One side of a tilting camera barrel hangs on a hollow pin, through which its wires must pass into the barrel. The barrel's middle is the datum. The barrel's wall runs from 15.5 to 21.5 mm, with a 10 mm hole that has a flat 4.2 mm from the axis and opens to 10.3 mm beyond 18.5 mm; from 20.9 mm it flares to 11 mm at its mouth, to lead an O-ring in. The fork's arm runs from 22 to 30 mm and holds a sliding seal for an 11 mm track, at about 24 mm, then a bearing of 12 mm bore from 26.1 to 31.1 mm. The pin goes in from outside. The wires cross in a bought slip ring, 6.5 mm across and 14 long, whose still end faces outward. A bracket holds that end with an eye 8 mm across, which reaches in to 29.5 mm; the bracket's plate starts at 32.5 mm. Sewage lies between barrel and arm, gas at 0.5 bar inside. A knock may put 150 N on the pin. 150 a year.

The pin is seal track, bearing journal and cable duct at once, all on one axis, so I turn it from 303 stainless.

Since it goes in from outside, its diameters step up from barrel to bearing: 10, 10.3, 11 and 12 mm. The O-ring that seals it in the barrel sits on the 10.3 mm land and so passes the sliding seal unharmed. A 15 degree cone then leads that seal on to its track. A collar stops the pin at the bearing, a circlip holds it inside the barrel, and the flat makes it turn with the barrel.

The slip ring is bonded in a 6.6 mm bore against a shoulder, with 5.5 mm beyond for its wires and a 9.5 mm mouth for the bracket. The weakest section is the O-ring's groove, 8.74 mm outside and 6.6 inside: 150 × 8.6 / 44.2 = 29 MPa.

The part in CadQuery (millimetres):

```python
"""Wire trunnion. The case of a 6.5 mm capsule slip ring is bonded in its bore, against the shoulder."""

import math
import cadquery as cq

F6801 = (12, 21, 5)
SLIDE_FIT = 0.02
FORK_W = 60
BARREL_W = 43
BARREL_ROOM = (47, 31)
GEAR_X = 31.9
TRUNNION_D = 11
TRUNNION_SPIGOT = 10
TRUNNION_FLAT = 4.2
TRUNNION_PLAY = 0.03
TRUNNION_SEAT = 18.5
TRUNNION_RING = 20
TRUNNION_LAND, TRACK_LEAD = 10.3, 15  # the O-ring's land passes the X-ring free, and a cone of this angle leads that on to its track (ISO 3601-2)
CAPSULE_L = 14
CAPSULE_AT = 15
CAPSULE_SEAT, CAPSULE_WAY, CAPSULE_MOUTH = 6.6, 5.5, 9.5  # the wire trunnion's bores: for the bonded case, its wires and the bracket's eye
CAPSULE_END = CAPSULE_AT + CAPSULE_L
GROOVE = {1: (1.6, 0.78), 1.5: (2.1, 1), 2: (2.7, 1.55)}

# z = 0 on the barrel's middle. Keyed by a flat, sealed by an O-ring and held by a DIN 471 ring inside the barrel,
# it slides through its bearing up to a collar.
wall, seat, groove = BARREL_ROOM[1] / 2, FORK_W / 2 + 1.1, TRUNNION_LAND - 2 * GROOVE[1][1]
spigot, land, track, journal = TRUNNION_SPIGOT - TRUNNION_PLAY, TRUNNION_LAND - TRUNNION_PLAY, TRUNNION_D - TRUNNION_PLAY, F6801[0] - SLIDE_FIT
cone = (track - land) / 2 / math.tan(math.radians(TRACK_LEAD))

# (diameter, z) corners, chamfers included
profile = [
    (CAPSULE_WAY, wall - 2.3),
    (spigot - 2 * 0.2, wall - 2.3),
    (spigot, wall - 2.3 + 0.2),
    (spigot, wall - 1.1),
    (9.6, wall - 1.1),
    (9.6, wall),
    (spigot, wall),
    (spigot, TRUNNION_SEAT),
    (land, TRUNNION_SEAT + 0.3),
    (land, TRUNNION_RING - 0.7),
    (groove, TRUNNION_RING - 0.7),
    (groove, TRUNNION_RING + 0.7),
    (land, TRUNNION_RING + 0.7),
    (land, BARREL_W / 2),
    (track, BARREL_W / 2 + cone),
    (track, seat - F6801[2]),
    (journal - 2 * 0.3, seat - F6801[2]),
    (journal, seat - F6801[2] + 0.3),
    (journal, seat),
    (14, seat),
    (14, GEAR_X),
    (CAPSULE_MOUTH + 2 * 0.3, GEAR_X),
    (CAPSULE_MOUTH, GEAR_X - 0.3),
    (CAPSULE_MOUTH, CAPSULE_END),
    (CAPSULE_SEAT + 2 * 0.4, CAPSULE_END),
    (CAPSULE_SEAT, CAPSULE_END - 0.4),
    (CAPSULE_SEAT, CAPSULE_AT),
    (CAPSULE_WAY, CAPSULE_AT),
]

flat = (
    cq.Workplane("XY")
    .box(TRUNNION_D, TRUNNION_D, TRUNNION_SEAT, centered=(False, True, False))
    .translate((TRUNNION_FLAT - TRUNNION_PLAY / 2, 0, 0))
)

result = (
    cq.Workplane("XZ")
    .polyline([(d / 2, z) for d, z in profile])
    .close()
    .revolve(360, (0, 0), (0, 1))
    .cut(flat)
)
```
